- Outer cover for a rear corner of a mobile robot's base. It takes knocks from feet and trolleys. Each robot has a left and a right corner, so 100 a year.
- Datum: robot's middle plane for x, drive axle for y (rearward), floor for z.
- The shell above follows this outline: side at x = 330, tail at y = 499, corner cut at 45° by 158 x 158, radii 85 at the side and 50 at the tail.
- Height: z = 58 to 382, the same as the neighbouring covers.
- Wheel cover in front: its rear edge is an arc of radius 405 about y = -184, z = 220.
- Battery door: its edge is at x = 130.
- M6 threads: in the side at y = 214, in the tail at x = 142, each at z = 76 and 364. Their heads stand 1.5 proud of the frame, with their faces at x = 328 and y = 497, and carry the cover.
- Must come off for service.

Both corners have the same screw heights, and the wheel cover's arc is centred at z = 220, the middle of the cover's height. So the skin is made even about that height: turned over, it fits the other side, and one part serves all 100.

It is 2 mm 5052 sheet, laser-cut flat and rolled to outer radii of 85 and 50 mm. This alloy takes the rolling well, and powder coating matches it to the other covers.

Rolling two corners leaves some error in the length between the side and tail screws. The side holes are therefore slots, 9 x 7 mm, lying along the robot. The tail holes are round, 7 mm, and fix the edge beside the door.

The front edge follows the wheel cover's arc at a 2 mm gap, and the tail edge stops at x = 132, which gives the same gap to the door.

The part in CadQuery (millimetres):

```python
"""Rear skin. Even about its middle height, so that it serves both sides."""

from math import sqrt
import cadquery as cq

HALF_WIDTH, TAIL = 330, 499
TAIL_CUT = 158
SIDE_R, END_R = 85, 50
SKIN_Z = (58, 382)
MID_Z = sum(SKIN_Z) / 2
SKIN_T = 2
SKIN_SEAM = 2
SKIN_HOLE, SKIN_SLOT = 7, 9  # the screw holes in the side are slots, those in the tail are round
PANEL_HALF, PANEL_R = 221, 405  # the wheel panel is a lens between two arcs
EDGE_SCREW_Z = (76, 364)
TAIL_SIDE_SCREWS = [(214, z) for z in EDGE_SCREW_Z]
DOOR_HALF = 130
TAIL_SCREW_X = 142
FAR = 1000


def rear_block(inset=0):
    """The left rear of the outline as a solid block, from the door's seam to the side."""
    side, back = HALF_WIDTH - inset, TAIL - inset
    diagonal = HALF_WIDTH + TAIL - TAIL_CUT - inset * sqrt(2)
    rear, tail = (side, diagonal - side), (diagonal - back, back)
    seam = DOOR_HALF + SKIN_SEAM
    return (
        cq.Workplane("XY", origin=(0, 0, SKIN_Z[0]))
        .polyline([(seam, 0), (side, 0), rear, tail, (seam, back)])
        .close()
        .extrude(SKIN_Z[1] - SKIN_Z[0])
        .edges(cq.selectors.NearestToPointSelector((*rear, MID_Z)))
        .fillet(SIDE_R - inset)
        .edges(cq.selectors.NearestToPointSelector((*tail, MID_Z)))
        .fillet(END_R - inset)
    )


# only the rear arc of the wheel panel's lens meets this skin
wheel_arc = (
    cq.Workplane("YZ", origin=(HALF_WIDTH - 10, 0, 0))
    .moveTo(PANEL_HALF - PANEL_R, MID_Z)
    .circle(PANEL_R + SKIN_SEAM)
    .extrude(20)
)
side_slots = (
    cq.Workplane("YZ")
    .pushPoints(TAIL_SIDE_SCREWS)
    .slot2D(SKIN_SLOT, SKIN_HOLE)
    .extrude(FAR, both=True)
)
tail_holes = (
    cq.Workplane("XZ")
    .pushPoints([(TAIL_SCREW_X, z) for z in EDGE_SCREW_Z])
    .circle(SKIN_HOLE / 2)
    .extrude(FAR, both=True)
)

result = (
    rear_block()
    .cut(rear_block(SKIN_T))
    .cut(wheel_arc)
    .cut(side_slots)
    .cut(tail_holes)
)
```
